A display insect has thin wings clamped between two clear plates. I need the locating pin that keeps wings and plates in line while the clamp goes on. It carries almost nothing once the clamp is tight.

Zero is the back of the first plate. That plate is 2.5 mm thick, with a 2.1 mm hole and a 90° countersink 3.4 mm wide at the back. The pin is glued in from there and may not stand above the surface. Next come 0.27 mm of wing sheet with 2.2 mm eyes, then the second plate, 2.5 mm thick, with a 2.2 mm hole and a lead-in 0.3 mm deep. This plate has to lift off again. From its far side another part enters the same hole by 0.6 mm, and the two must not meet, even if the sheet is 8% thin.

The nearest conductor, at up to 3.5 kV, stands 4.5 mm away, centre to centre. Quantity: 18 a year.

With high voltage 4.5 mm away the pin should insulate, and between clear plates it should be clear as well. Acrylic does both, and at this number it is turned from bar.

The shank is 2 mm in diameter, for 0.1 mm of glue room in the first plate and 0.2 mm of play in the second. The length of 4 mm puts its end 1.23 mm into the second plate. After the 0.3 mm chamfer and the hole's own lead-in, 0.63 mm of full diameter still guides the plate. The part entering from the far side stays 0.67 mm away. If both plates are 8% thin, that shrinks by 0.4 mm and the two still don't touch.

A 3 mm collar, a 0.2 mm land followed by a 45° cone, stops the pin in the countersink with its face flush. That sets the depth without a gauge while the glue cures.

The model, in build123d:

```python
"""Peg."""

from build123d import *

POINT = 0.5
PEG_D, PEG_L = 2, 4
COLLAR, COLLAR_LAND = 0.5, 0.2
LEAD_IN = 0.3
diameter = PEG_D
length = PEG_L
edge = LEAD_IN
proud = 0

r = diameter / 2
tip = [(0, -proud), (r - POINT, -proud), (r, POINT - proud), (r, 0)] if proud else [(0, 0)]
with BuildPart() as pin:
    with BuildSketch(Plane.XZ):
        Polygon(*tip, (r + COLLAR, 0), (r + COLLAR, COLLAR_LAND), (r, COLLAR_LAND + COLLAR), (r, length - edge), (r - edge, length), (0, length), align=None)
    revolve(axis=Axis.Z)

result = pin.part
```
